Requirements for the live contact that feeds a welding neck, with x forward along the torch axis:

- Pass 420 A at 60 % duty, and gas, from a brass block to the neck's parallel 18 mm plug, which enters from the front as far as x 8.
- Block: front face at x −13, tapped M20x1 for 13.5 mm, with a 20.9 mm O-ring chamber 2.2 mm deep at its mouth.
- Insulating bush that carries this part: 23 mm bore from x −8 to 25.5. No gas or air may pass between the two.
- Bought louvre band: 9 mm wide, needs a 19.2 mm groove. The plug's O-ring seals in front of it.
- A wire guide with an M16x1 head, 7 mm long, screws in from the front until the head is flush with x 8; its slim hexagon and stem reach on through the socket to x 24. Behind it a 14.8 mm insert must pass through.
- The neck's crash load is taken elsewhere.
- 200 per year.

Current decides the material, and every feature but the two spanner flats is round, so this is copper bar on a lathe, with the flats milled. Socket, inner thread and press land come from one chucking.

An M20x1 stud pulls a 27 mm collar against the block, and this shoulder carries the current. Two flats 24 mm apart take a spanner. A relief behind the thread holds the O-ring.

The land is 23.08 mm for 10.5 mm of length and presses into the bush until the collar stops it. In front, the nose drops to 22.9 mm and carries an O-ring groove at x 5.5.

The socket is 18 mm, parallel and 16 mm deep, so the plug can't wedge. Its band groove runs from x 9 to 18 and leaves 5 mm of full bore in front for the plug's O-ring. Copper at the groove is 122 mm², which means 3.4 A/mm². The M16x1 thread has a 15 mm core, so the insert slides through.

CAD program (build123d, mm):

```python
"""Neck seat. Passes current and gas to the neck's plug, whose O-ring seals in front of the contact band"""

from build123d import *

BLOCK_X = -13
FINE_PITCH = 1
RELIEF_W = 2.5
RELIEF_UNDER = 1.5
NECK_THREAD, NECK_THREAD_L, NECK_COLLAR_D, NECK_AF = 20, 11.5, 27, 24  # M20x1
NECK_D, NECK_PRESS, NECK_PRESS_X, NECK_RING_X = 23, 0.08, 2.5, 5.5  # pressed into the insulator up to its collar
NECK_SOCKET_D, NECK_SOCKET_X, NECK_FRONT_X = 18, 8, 24  # H8 and parallel, so that the neck's plug can't wedge
BAND_D = 19.2
BAND_X = 9
BAND_W = 9
GLAND = 1.2
GLAND_W = 2.2
OUTLET_THREAD = 16
OUTLET_X = 1
DISC_T = 8
SLIP = 0.1
UP = (Align.CENTER, Align.CENTER, Align.MIN)
SIDES = (1, -1)
NECK_REAR_X = BLOCK_X - NECK_THREAD_L
NECK_TAP_X = OUTLET_X - 2 * FINE_PITCH


def turned(profile):
    """A body of revolution about z from (diameter, z) points."""
    with BuildPart() as body:
        with BuildSketch(Plane.XZ):
            Polygon(*[(d / 2, z) for d, z in profile], align=None)
        revolve(axis=Axis.Z)
    return body.part


def stud(d, end, shoulder):
    """A fine thread from its end up to a shoulder; the relief groove holds the O-ring."""
    return [(d - 1.4, end), (d, end + 0.7), (d, shoulder - RELIEF_W), (d - RELIEF_UNDER, shoulder - RELIEF_W), (d - RELIEF_UNDER, shoulder)]


def flats(across, z0, z1):
    """What two flats at +x and -x take away."""
    with BuildPart() as cuts:
        with Locations(*[(side * across, 0, z0) for side in SIDES]):
            Box(across, 4 * across, z1 - z0, align=UP)
    return cuts.part


def seat_profile():
    """z is the product's x."""
    collar, press, nose, root, core = -DISC_T, NECK_D + NECK_PRESS, NECK_D - SLIP, NECK_D - 2 * GLAND, OUTLET_THREAD - FINE_PITCH
    near, far = NECK_RING_X - GLAND_W / 2, NECK_RING_X + GLAND_W / 2
    outside = stud(NECK_THREAD, NECK_REAR_X, BLOCK_X) + [(NECK_COLLAR_D - 0.6, BLOCK_X), (NECK_COLLAR_D, BLOCK_X + 0.3), (NECK_COLLAR_D, collar - 0.3), (NECK_COLLAR_D - 0.6, collar),
                                                        (press, collar), (press, NECK_PRESS_X), (nose, NECK_PRESS_X + 1), (nose, near), (root, near), (root, far), (nose, far), (nose, NECK_FRONT_X - 1), (nose - 1, NECK_FRONT_X)]
    inside = [(NECK_SOCKET_D + 1, NECK_FRONT_X), (NECK_SOCKET_D, NECK_FRONT_X - 1), (NECK_SOCKET_D, BAND_X + BAND_W), (BAND_D, BAND_X + BAND_W), (BAND_D, BAND_X), (NECK_SOCKET_D, BAND_X), (NECK_SOCKET_D, NECK_SOCKET_X),
              (OUTLET_THREAD + 0.4, NECK_SOCKET_X), (OUTLET_THREAD, NECK_SOCKET_X - 0.2), (OUTLET_THREAD, NECK_TAP_X), (core, NECK_TAP_X), (core, NECK_REAR_X)]
    return outside, inside


outside, inside = seat_profile()
with BuildPart() as seat:
    add(turned(outside + inside))
    add(flats(NECK_AF, BLOCK_X, -DISC_T), mode=Mode.SUBTRACT)

result = seat.part
```
